- The moving platform of a robot floor track. It joins robot, guides and drive.
- Datum: midway between the rails and at the middle of its length, x across and y along the travel.
- Robot riser on top: four 185 mm square feet with M24 screws at (±245, ±245); 12 mm pins at (±325, ±408).
- Below: two riser bars 120 mm wide, centred at x = -440 and 420, over rails at x = ±430. M12 screws pass down into six guide blocks.
- Drive: an 88 mm pinion passes through at (-600, -90), adjustable 3 mm in x. Its 146 x 220 mm plate must stand parallel to the riser bars. An 80 mm felt pinion passes at (-596, 100).
- Load: 2,000 kg, plus a 50 kN m tipping moment in any direction at an emergency stop.
- The robot's seat must stay low, so there is little height.
- Needed: 40 a year.

A solid plate is the lowest way to carry the moment. In a diagonal stop one foot takes about 77 kN, 185 mm from the rail. Over half of the deck's 1,000 mm length, about 124 cm³ at the M24 holes, that is 115 MPa in 40 mm S355. The thickness is there for stiffness, and it gives the M24 threads 1.6 diameters.

The plate is flame-cut to 1,290 x 1,000 mm and reaches out to x = -755 to carry the drive. A 120 mm bore passes the pinion, and a 90 mm window the felt one.

Welding bends a plate, so the seats that matter are milled after welding and stress relief. Two seats below, 122 mm wide and 1 mm deep, take the riser bars. Lying on these, the deck gets a 160 x 228 x 2 mm seat for the drive's plate, parallel to them. Shallow seats on top locate welded pads for the robot's feet and pins.

The 24 block screws sit in counterbores 19 mm deep, below the surface. A 10 mm groove takes a grease line across the front.

The part in CadQuery (millimetres):

```python
"""Deck."""

import math
import cadquery as cq

PITCH = {4: 0.7, 5: 0.8, 6: 1, 8: 1.25, 10: 1.5, 12: 1.75, 14: 2, 16: 2, 20: 2.5, 24: 3}
CLEAR = {4: 4.5, 5: 5.5, 6: 6.6, 8: 9, 10: 11, 12: 13.5, 16: 17.5, 20: 22}
COUNTERBORE = {10: (18, 11), 12: (20, 19), 16: (26, 17)}
SECTION_L, SECTIONS = 3000, 3
BED_L = SECTIONS * SECTION_L
SIDES = (1, -1)
BEAM_X = 450
HE_120_C = (130, 123, 9.5, 16)
BEAM_H, FLANGE_W, WEB_T, FLANGE_T = HE_120_C
RAIL_X = 430
BLOCK_W = 100
BLOCK_BODY_L, BLOCK_CAP_L, BLOCK_SEAL_L = 156, 18, 6
BLOCK_L = BLOCK_BODY_L + 2 * (BLOCK_CAP_L + BLOCK_SEAL_L)
BLOCK_HOLES = [(x, y) for x in (-37.5, 37.5) for y in (-47.5, 47.5)]
MODULE = 4
RACK_W = 39
RACK_BACK_X = -525
RACK_PITCH_X = RACK_BACK_X - RACK_W + MODULE
PINION_TEETH = 20
PINION_R = MODULE * PINION_TEETH / 2
FELT_TEETH = 18
FELT_R = MODULE * FELT_TEETH / 2
STOP_BASE_L = 120
STOP_Y0 = 10
STOP_FACE = STOP_Y0 + STOP_BASE_L
BUFFER_L = 70
SWITCH_BAR_T = 10
SWITCH_W = 15
LIMIT_Y = (950, 8500)
LIMIT_LEAD = 140
DECK_Y, DECK_L, DECK_T, DECK_X0, DECK_X1 = 1175, 1000, 40, -755, 535
DECK_CORNER, DECK_FAR_CORNER, DECK_CHAMFER = 20, 80, 1.5
RISER_W = 120
RISER_SEAT = 1
RISER_SEAT_W = 122
RISER_SHIFT = (BLOCK_W - RISER_W) / 2  # from its rail; the blocks lie against a shoulder on its left
BLOCK_PITCH = (DECK_L - BLOCK_L) / 2
BLOCK_Y = (-BLOCK_PITCH, 0, BLOCK_PITCH)
GAP_Y = (-BLOCK_PITCH / 2, BLOCK_PITCH / 2)
BLOCK_SCREWS = [(RAIL_X + x, b + y) for b in BLOCK_Y for x, y in BLOCK_HOLES]
RISER_DOWELS = [(RAIL_X, -290), (RAIL_X, 290)]
GREASE_HOLE = 14
MAGNET_HOLES = (-20, 20)
LIMIT_X, SLOW_X = (BEAM_X + s * (FLANGE_W / 2 + SWITCH_BAR_T + SWITCH_W / 2) for s in SIDES)
GROOVE_Y, GROOVE_W, GROOVE_X = -465, 10, (-130, 470)
NOTCH_X, NOTCH_W, NOTCH_L, NOTCH_H, NOTCH_R = (124, 418), 24, 16, 27, 6
NOTCH_HOLES = [(x, NOTCH_L / 2 - DECK_L / 2) for x in NOTCH_X]
PAD = 185
PAD_AT = 245
PAD_SEAT, PAD_SEAT_MARGIN, PAD_SEAT_R = 0.5, 3, 11  # milled in one plane, so that little is left to grind
SMALL_PAD, SMALL_PAD_AT = (80, 95), (325, 408)
PADS = [(sx * PAD_AT, sy * PAD_AT) for sx in SIDES for sy in SIDES]
SMALL_PADS = [(sx * SMALL_PAD_AT[0], sy * SMALL_PAD_AT[1]) for sx in SIDES for sy in SIDES]
ROBOT_THREAD = 24
ROBOT_PIN = 12
STRIKER_T = 25
STROKE = BED_L - STOP_FACE - BUFFER_L - (DECK_Y + DECK_L / 2 + STRIKER_T)
LIMIT_MAGNETS = [(LIMIT_X, y - DECK_Y - travel) for y, travel in zip(LIMIT_Y, (LIMIT_LEAD, STROKE - LIMIT_LEAD))]
DRIVE_X, DRIVE_Y, DRIVE_BORE = RACK_PITCH_X - PINION_R, -90, 120
MESH_W = 146
MESH_L = 220
MESH_SLOT = (19.5, 13.5)
MESH_SEAT, MESH_SEAT_MARGIN = 2, 4
MESH_SEAT_SIZE = (MESH_W + MESH_SLOT[0] - MESH_SLOT[1] + 2 * MESH_SEAT_MARGIN, MESH_L + 2 * MESH_SEAT_MARGIN)
MESH_SCREWS = [(x, y) for x in (-48, 48) for y in (-90, 90)]
PUSH_X = -705
PUSH_FIXINGS = (-20, 20)
FELT_X, FELT_Y, FELT_WINDOW = RACK_PITCH_X - FELT_R, 100, 90
HOLDER_SCREWS = (-62, 62)
GUARD_X = -654
GUARD_SCREWS = [(GUARD_X - 13, y) for y in (-120, 135)]
SHELF_SCREWS, ARM_SCREWS = [(x, -484) for x in (-190, -420, -590)], [(-722, y) for y in (-404, -230)]
BRACKET_X = -635
BRACKET_Y = -330
BRACKET_FOOT_HOLES = [(x, y) for x in (30, 62) for y in (-82, 82)]
PRIMARY_AT = (-520, -330)
PRIMARY_HOLES = (-52, 52)
SECONDARY_AT = (285, -55)
SECONDARY_HOLES = [(-77, -19), (77, -19)]
SECONDARY_PORTS = [-62, -42, -22, -2]
DROP_Y = 20
DROP_HOLE = 8
COUPLING_AT = (500, 75)
EARTH_AT = (-540, -440)


def rounded_blocks(size, points, radius, z, height):
    return (
        cq.Workplane("XY", origin=(0, 0, z))
        .pushPoints(points)
        .rect(*size)
        .extrude(height)
        .edges("|Z")
        .fillet(radius)
    )


def blind_threads(size, points, thread, drilled):
    """Tapped holes with the core hole and its drill point beyond the thread."""
    core = tap_drill(size)
    profile = [
        (0, 0),
        (size / 2, 0),
        (size / 2, thread),
        (core / 2, thread),
        (core / 2, drilled),
        (0, drilled + drill_point(core)),
    ]
    bore = cq.Workplane("XZ").polyline(profile).close().revolve(360, (0, 0), (0, 1)).val()
    return cq.Workplane("XY").pushPoints(points).eachpoint(lambda loc: bore.moved(loc))


def tap_drill(size):
    return {8: 6.8, 12: 10.2}.get(size, size - PITCH[size])


def drill_point(d, angle=118):
    return d / 2 / math.tan(math.radians(angle / 2))


def both_sides(points):
    return [(s * x, s * y) for s in SIDES for x, y in points]


def shifted(points, x, y):
    return [(x + px, y + py) for px, py in points]


MESH_THREADS = shifted(MESH_SCREWS, DRIVE_X, DRIVE_Y)
DECK_THREADS = {
    ROBOT_THREAD: PADS,
    10: [(PUSH_X, DRIVE_Y + y) for y in PUSH_FIXINGS],
}
DECK_SHORT_THREADS = {
    8: SHELF_SCREWS + ARM_SCREWS + shifted(BRACKET_FOOT_HOLES, BRACKET_X, BRACKET_Y) + [(FELT_X + x, FELT_Y) for x in HOLDER_SCREWS] + [COUPLING_AT],
    6: shifted([(0, y) for y in PRIMARY_HOLES], *PRIMARY_AT) + shifted(SECONDARY_HOLES, *SECONDARY_AT) + [EARTH_AT],
}
SHORT_THREAD, BLIND_DRILLED = 18, 23
GREASE_HOLES = [(-RAIL_X, y) for y in GAP_Y]
DROP_HOLES = [(SECONDARY_AT[0] + x, DROP_Y) for x in SECONDARY_PORTS]
POST_HOLES = [(x, y + hole) for x, y in LIMIT_MAGNETS for hole in MAGNET_HOLES]
RISER_SEAT_X = [s * RAIL_X + RISER_SHIFT for s in SIDES]
PAD_SEATS = [([side + 2 * PAD_SEAT_MARGIN for side in size], points) for size, points in (((PAD, PAD), PADS), (SMALL_PAD, SMALL_PADS))]


def deck_corners():
    x0, x1, h, c, far = DECK_X0, DECK_X1, DECK_L / 2, DECK_CORNER, DECK_FAR_CORNER
    return [(x0, -h), (x1 - c, -h), (x1, c - h), (x1, h - c), (x1 - c, h), (x0 + far, h), (x0, h - far)]


front = -DECK_L / 2
deck = (
    cq.Workplane("XY")
    .polyline(deck_corners())
    .close()
    .extrude(DECK_T)
    .faces("|Z")
    .edges()
    .chamfer(DECK_CHAMFER)
)
deck = deck.cut(
    cq.Workplane("XY")
    .pushPoints([(x, 0) for x in RISER_SEAT_X])
    .rect(RISER_SEAT_W, DECK_L)
    .extrude(RISER_SEAT)
)

# seats for the pads
for size, points in PAD_SEATS:
    deck = deck.cut(rounded_blocks(size, points, PAD_SEAT_R, DECK_T, -PAD_SEAT))

# seat for the mesh plate
deck = deck.cut(rounded_blocks(MESH_SEAT_SIZE, [(DRIVE_X, DRIVE_Y)], PAD_SEAT_R, DECK_T, -MESH_SEAT))

# groove for the grease line
groove = (
    cq.Workplane("XY", origin=(0, 0, DECK_T))
    .pushPoints([(sum(GROOVE_X) / 2, GROOVE_Y)])
    .slot2D(GROOVE_X[1] - GROOVE_X[0] + GROOVE_W, GROOVE_W)
    .extrude(-GROOVE_W)
)
branches = (
    cq.Workplane("XY", origin=(0, 0, DECK_T))
    .pushPoints([(x, front) for x in NOTCH_X])
    .rect(GROOVE_W, 2 * (GROOVE_Y - front))
    .extrude(-GROOVE_W)
)
deck = deck.cut(groove.union(branches))

# notches for line fittings
deck = deck.cut(rounded_blocks((NOTCH_W, 2 * NOTCH_L), [(x, front) for x in NOTCH_X], NOTCH_R, 0, NOTCH_H))

deck = (
    deck.faces(">Z")
    .workplane(origin=(0, 0, DECK_T))
    .pushPoints([(DRIVE_X, DRIVE_Y)])
    .hole(DRIVE_BORE)
    .pushPoints([(FELT_X, FELT_Y)])
    .hole(FELT_WINDOW)
    .pushPoints(NOTCH_HOLES)
    .hole(DROP_HOLE)
    .pushPoints(both_sides(BLOCK_SCREWS))
    .cboreHole(CLEAR[12], *COUNTERBORE[12])
    .pushPoints(both_sides(RISER_DOWELS))
    .hole(10)
    .pushPoints(SMALL_PADS)
    .hole(ROBOT_PIN)
    .pushPoints(GREASE_HOLES)
    .hole(GREASE_HOLE)
    .pushPoints(DROP_HOLES)
    .hole(DROP_HOLE)
    .pushPoints(MESH_THREADS)
    .hole(12)
)
for size, points in DECK_THREADS.items():
    deck = deck.pushPoints(points).hole(size)
for size, points in DECK_SHORT_THREADS.items():
    deck = deck.pushPoints(points).hole(tap_drill(size))
    deck = deck.pushPoints(points).hole(size, SHORT_THREAD)
deck = deck.cut(blind_threads(6, GUARD_SCREWS + POST_HOLES, SHORT_THREAD, BLIND_DRILLED))

result = deck
```
